- Job: a cross wall in the welded chassis of a hospital cart carrier. It hangs the chassis from the rear end of the bridge over the steered drive wheel, which pushes the bridge up.
- Datum: x from the centre line, z from the ground.
- It stands on the floor plate (top z 37) between side walls with inner faces at x ±289.
- A 25 × 25 × 260 mm seat bar is welded to its front face, top at z 277. The bridge lies on the bar, held by four M10 screws from above, and also reaches over this wall.
- Load through the bar's middle: 2.35 kN upwards, through the screws, doubled over door sills.
- Lift forks and pins pass at both sides from x ±169 outwards. The lowest lift part above this wall reaches z 123.
- Cable bundles of 14 mm run along the floor at x ±266.
- Behind the wall, the battery tray (on the floor, x ±75 to ±174) and two battery straps (z 249 to 255) end at its rear face, with no gap.
- Dry, indoor use; 50 a year.

The wall must take an upward pull that acts ahead of it, and still let lift and cables through. I cut it from 8 mm S235 plate by laser, since every opening is then part of one outline, and weld it in.

The load acts 16.5 mm ahead of the plate's middle: 4.7 kN × 16.5 mm = 78 N m. Just below the bar the plate is about 289 mm wide, so bending is 25 MPa.

The top stops at z 276, 1 mm under the bridge, so that the bridge seats on the bar alone. The centre is 330 mm wide up to z 200, 4 mm clear of the pins, then narrows to 270 mm. Outside it, the wall drops to z 105, 18 mm under the lowest lift part, and still ties the floor to both side walls. Notches 45 × 32 mm in the lower corners pass the cables.

The battery tray and straps end at the rear face, which leaves no room for welding errors or a weld bead. The wall can't move, since the bridge sets its place, so I ask the designer of tray and straps to take 3 mm off both ends of each. They then still fit either way round, and keep 5.5 mm of metal beyond the 9 mm holes for their rods. Where the tray ends, at x ±75 to ±174, the wall's foot is welded from the front only, as a bead behind would fill the gap. The front is also the side on which the load pulls.

CAD program (CadQuery, mm):

```python
"""Mid bulkhead. Low at both sides, under the lift parts.

Drawn flat: y is the height from the ground, z the thickness, with the front face at z = 8.
Weld the foot from the front only at x 75 to 174 on both sides, where the battery tray ends.
"""

import cadquery as cq

HALF = 295
GROUND_GAP = 27
WALL = 6
INSIDE = HALF - WALL
FLOOR_T = 10
FLOOR_TOP = GROUND_GAP + FLOOR_T
BULKHEAD_T = 8
SEAT_BAR = (260, 25, 25)
BRIDGE_Z = 277


def prism(points, thickness):
    """A plate through (x, y) or (x, y, corner radius)."""
    body = cq.Workplane("XY").polyline([p[:2] for p in points]).close().extrude(thickness)
    for x, y, radius in (p for p in points if len(p) == 3):
        corner = cq.selectors.NearestToPointSelector((x, y, thickness / 2))
        body = body.edges("|Z").edges(corner).fillet(radius)
    return body


half = [(INSIDE - 45, FLOOR_TOP), (INSIDE - 45, FLOOR_TOP + 32, 8), (INSIDE, FLOOR_TOP + 32), (INSIDE, 105), (165, 105, 15), (165, 200, 20), (SEAT_BAR[0] / 2 + 5, BRIDGE_Z - 1)]
bulkhead = prism(half + [(-p[0], *p[1:]) for p in reversed(half)], BULKHEAD_T)

result = bulkhead
```
